Two housings meet at a flat joint, and this part centres them on each other while it carries two bearings on the same axis. With z = 0 on the lower housing's face, that housing has a 40 mm bore and the upper one a 50.4 mm bore. A shim ring of 40 x 50 mm, 0.3 to 0.7 thick, lies on the face beneath the part and sets a bevel mesh. Inside, a 10 x 26 x 8 ball bearing at z = 0 to 8 holds the sun shaft and pushes upward. Outside, the 30 mm bore of a taper roller cone must be held from z = 2 to 14; it carries about 1,570 N and presses downward. The cone's cup turns in a 49.6 mm skirt that begins at z = 5. Below, a bevel gear's back reaches z = -1 and is 34.8 mm across at z = -2.3. The bearings' axes must agree closely, since they align the gears. 1,500 a year are needed.

Both bearings share one height, so I nest them: the ball bearing sits inside a stub whose outside carries the taper cone. The wall between the seats is 2 mm, which is why the part is alloy steel 42CrMo4. It is turned and then ground on its seats, so that they run true to one another.

A 39.99 mm spigot enters the lower housing and a 50.39 mm flange the upper one. The flange rests on the shim, so a change of shim moves the bevel gear without touching either housing. The spigot is bored to 36.5 mm, which leaves 0.85 mm around the gear's back.

The ball bearing's 25.99 mm seat ends at a shoulder at z = 8, which takes the upward push. The cone stands on a floor at z = 2, inside a rim that stops at 4.2, 0.8 mm below the turning skirt. An undercut at the stub's foot lets the grinding wheel run out.

The part in CadQuery (millimetres):

```python
"""Bearing cartridge."""

import cadquery as cq

EDGE = 0.4
SLIP, TIGHT = 0.01, 0.01  # clearance of a register, taken off the shaft; interference of a bearing's seat
SUN_BEARING = (10, 26, 8)
REAR_BEARING = (30, 47, 12)
CARTRIDGE_SHIM = (40, 50, 0.5)
UNDERCUT = 0.5
GEAR_ROOM = CARTRIDGE_SHIM[0]
REGISTER, RIM_BORE, RIM_TOP = 50.4, 44.6, 4.2
SPIGOT_AT, SPIGOT_BORE, CARTRIDGE_AT = -2.3, 36.5, -0.3
REAR_BEARING_AT, STUB_TOP, STUB_BORE = 2, 13.5, 22.5


def turned(*corners):
    """A solid about z, from the (diameter, z) corners of its outline."""
    outline = [(0, corners[0][1]), *corners, (0, corners[-1][1])]
    return (
        cq.Workplane("XZ")
        .polyline([(d / 2, z) for d, z in outline])
        .close()
        .revolve(360, (0, 0), (0, 1))
    )


spigot, flange, stub, seat, lead = GEAR_ROOM - SLIP, REGISTER - SLIP, REAR_BEARING[0] - SLIP, SUN_BEARING[1] - TIGHT, EDGE / 2
neck = stub - UNDERCUT

cartridge = turned(
    (spigot - 2 * lead, SPIGOT_AT),
    (spigot, SPIGOT_AT + lead),
    (spigot, CARTRIDGE_SHIM[2]),
    (flange, CARTRIDGE_SHIM[2]),
    (flange, RIM_TOP - EDGE),
    (flange - EDGE, RIM_TOP),
    (RIM_BORE, RIM_TOP),
    (RIM_BORE, REAR_BEARING_AT),
    (neck, REAR_BEARING_AT),
    (neck, RIM_TOP),
    (stub, RIM_TOP),
    (stub, STUB_TOP - 2 * EDGE),
    (stub - 2 * EDGE, STUB_TOP),
)
bore = turned(
    (SPIGOT_BORE, SPIGOT_AT),
    (SPIGOT_BORE, CARTRIDGE_AT),
    (seat + 2 * lead, CARTRIDGE_AT),
    (seat, CARTRIDGE_AT + lead),
    (seat, SUN_BEARING[2]),
    (STUB_BORE, SUN_BEARING[2]),
    (STUB_BORE, STUB_TOP),
)

result = cartridge.cut(bore)
```
